The control panel of a garden robot is a plastic hood, screwed onto the flat lid of a sealed box. A gasket has to close the joint against rain and a hose (IPX6).

- Datum: the middle of the hood's rear edge, x forward. Its top outline has corners (x, y, radius) at (0, ±38, 6), (23, ±53, 10) and (124, ±39, 5).
- The hood flares, so the outer edge of its foot runs 4.5 mm outside that outline. The foot is 2.5 mm wide.
- Screw posts set the gap between foot and lid at 1.3 mm.
- Lid posts 7 mm across stand at (25, ±44.5) and (102, ±33).
- The screws pull on plastic posts, so the closing force must stay low.
- 50,000 a year.

A low closing force on a gap that the posts fix calls for soft foam. Closed cells keep water out even at a cut edge, and EPDM lasts outdoors. A sheet 2 thick is squeezed to 1.3, by 35%, enough to take up a little warp in lid and foot.

The ring follows the foot's outline. It is 5 wide: 1 outside the foot, 2.5 under it and 1.5 inside. The ring lies loose until the hood comes down, and these margins let it sit a millimetre off its place and still seal. It clears all four lid posts.

One closed ring has no butt joint that could leak. A steel-rule die cuts it from sheet in one stroke, which needs no mould.

CAD program (CadQuery, mm):

```python
"""Panel gasket. Closed-cell EPDM foam, squeezed by 35%.

Here x runs to the rear, and the middle of the hood's rear edge lies at x = -99. The ring is drawn unsqueezed, with its underside on z = 0.
"""

import math
import cadquery as cq

PANEL = [(-99, 38, 6), (-122, 53, 10), (-223, 39, 5)]
PANEL_Z = 255.5
PANEL_DRAFT = 14
HUMP_Z = 236


def tan(degrees):
    return math.tan(math.radians(degrees))


def both(half):
    """An outline that is the same to both sides of the x axis."""
    return [*half, *((x, -y, *rest) for x, y, *rest in reversed(half))]


PANEL_FOOT, GASKET = HUMP_Z + 1.3, 2


def panel_gasket_rings():
    flare = -(PANEL_Z - PANEL_FOOT) * tan(PANEL_DRAFT)
    return flare - 1, flare + 4


def panel_plate(inset):
    """A plate with the panel's outline, moved inward by inset."""
    rear, side, front = (radius - inset for _, _, radius in PANEL)
    return (
        cq.Workplane("XY")
        .polyline([(x, y) for x, y, _ in both(PANEL)])
        .close()
        .offset2D(-inset, "intersection")
        .extrude(GASKET)
        .edges("|Z and >X")
        .fillet(rear)
        .edges("|Z and (>Y or <Y)")
        .fillet(side)
        .edges("|Z and <X")
        .fillet(front)
    )


outer, inner = panel_gasket_rings()
gasket = panel_plate(outer).cut(panel_plate(inner))

result = gasket
```
